A bright green ring is to mark the round air inlet on a robot's chest. It is there for looks only: no lamp sits behind it.

It lies in a rebate in the dark plastic bezel, 108.2 mm across and 2 mm deep, round an air opening of 99 mm. It may stand up to 2 mm proud of the bezel's face, mustn't narrow the opening, and should have no sharp edge where a hand may brush it. Cooling air flows past; there is no other load. It is fitted once and not removed. We need 100 a year.

The colour should go right through, since paint on a small edge chips. So the ring is printed in green resin, and needs no finishing coat.

It measures 107.4 mm outside, which leaves 0.4 mm all round in the rebate. Two printed parts need that much: the resin ring may come out 0.2 mm larger across and the rebate in the PA12 bezel 0.3 mm smaller. A ring of 108 mm, with 0.1 mm all round, would then be 0.3 mm too big to go in. This one keeps at worst 0.15 mm all round, for the bezel's paint and the spread of the ring's first layers; it is centred by eye as it is glued. Inside it is 101 mm, so it stays 1 mm back from the air opening. The section is 3.2 mm wide and 3.5 mm high: 2 mm in the rebate and 1.5 mm proud.

Both top edges are rounded by 1.2 mm, for the hand and so that they catch the light. The underside is plain and flat. It lies on the build plate, so no support marks reach the visible faces, and it gives the glue an even surface. Screws or clips would cost more than the ring and would show.

CAD program (FreeCAD, mm):

```python
"""Light ring. The green ring round the grille; it has no lamp behind it"""

import FreeCAD as App
import Part
from FreeCAD import Vector

RING_D = (107.4, 101)  # outside, 0.4 clear all round in the bezel's rebate, as both are printed; inside
HEIGHT = 3.5


def ring(r0, r1, z0, z1):
    outside = Part.makeCylinder(r1, z1 - z0, Vector(0, 0, z0))
    inside = Part.makeCylinder(r0, z1 - z0 + 2, Vector(0, 0, z0 - 1))
    return outside.cut(inside)


p = ring(RING_D[1] / 2, RING_D[0] / 2, 0, HEIGHT)
top_edges = [e for e in p.Edges if e.CenterOfMass.z > HEIGHT - 0.01]
p = p.makeFillet(1.2, top_edges)

result = p
Part.show(result)
```
